Two swing arms, one outside each side plate of a small handling machine, have to move as one. This part connects them. Positions are measured from the midplane.

- Bearings: one in each plate, 8 mm bore, 5 mm wide, with the inner ring's inner face at ±34.6 mm. The inner ring is 10.6 mm outside; the outer ring must not be touched.
- Arm hubs: 8 mm bore, from ±39.65 to ±57.75 mm, each with one M5 set screw at ±52.75 mm. Both screws point the same way.
- Only one arm is driven. In the worst case 0.75 N m passes to the other.
- Tooth force: 23 N, at 46 mm.
- The arms may twist by no more than 0.2 degrees against each other.
- The swing is 135 degrees, to and fro, in dry indoor air.
- 800 a year.

Torque is small here. The shaft is 8 mm at its ends, to suit the bearings, and 12 mm between them, which gives it shoulders. 0.75 N m then twists it by about 0.07 degrees between the set screws, against 0.15 at 8 mm throughout.

It is turned from stainless 303, which cuts freely and needs no coating indoors. The journals are 7.99 mm, a sliding fit in bearings and hubs. The middle tapers to 10.5 mm at each shoulder, so it can touch only the 10.6 mm inner ring. The shoulders stand at ±34.3 mm, 0.3 mm short of the inner rings. Once the hubs are on, they stop the shaft first: they sit 0.05 mm off the bearings' outer faces at ±39.6 mm, which leaves 0.05 mm of end play at each side.

Two flats, 8 mm long and 0.5 mm deep, are milled on the same side under the set screws. They set both hubs to one angle and keep burrs off the journal. Shear at the flats stays below 12 MPa.

CAD program (CadQuery, mm):

```python
"""Shaft."""

import cadquery as cq

PLATE = 5
GAP = 67  # between the side plates
OUTER = GAP / 2 + PLATE
BEARING_W = 5
BEARING_FLANGE = (18, 1.1)
SHAFT_D, JOURNAL_D, SHOULDER_D, END_PLAY, SHAFT_FLAT = 12, 7.99, 10.5, 0.3, (3.5, 8)
ARM_Y = 46.25
ARM_WEB = 3
HUB_L = 10
BEARING_IN = OUTER + BEARING_FLANGE[1] - BEARING_W
HUB_Y = ARM_Y + ARM_WEB / 2
SHAFT_SHOULDER, SHAFT_END = BEARING_IN - END_PLAY, HUB_Y + HUB_L


def turned(*profile):
    """Revolves a profile of (diameter, z) about z."""
    return (
        cq.Workplane("XZ")
        .polyline([(d / 2, z) for d, z in profile])
        .close()
        .revolve(360, (0, 0, 0), (0, 1, 0))
    )


def make_shaft():
    shoulder, end = SHAFT_SHOULDER, SHAFT_END
    half = turned((0, 0), (SHAFT_D, 0), (SHAFT_D, shoulder - (SHAFT_D - SHOULDER_D) / 2), (SHOULDER_D, shoulder), (JOURNAL_D, shoulder),
                  (JOURNAL_D, end - 0.5), (JOURNAL_D - 1, end), (2.5, end), (0, end - 1.25))
    flat = cq.Workplane("XY", origin=(0, SHAFT_FLAT[0], end - HUB_L / 2)).box(
        SHAFT_D, 2, SHAFT_FLAT[1], centered=(True, False, True)
    )
    return half.cut(flat).mirror("XY", union=True)


result = make_shaft()
```
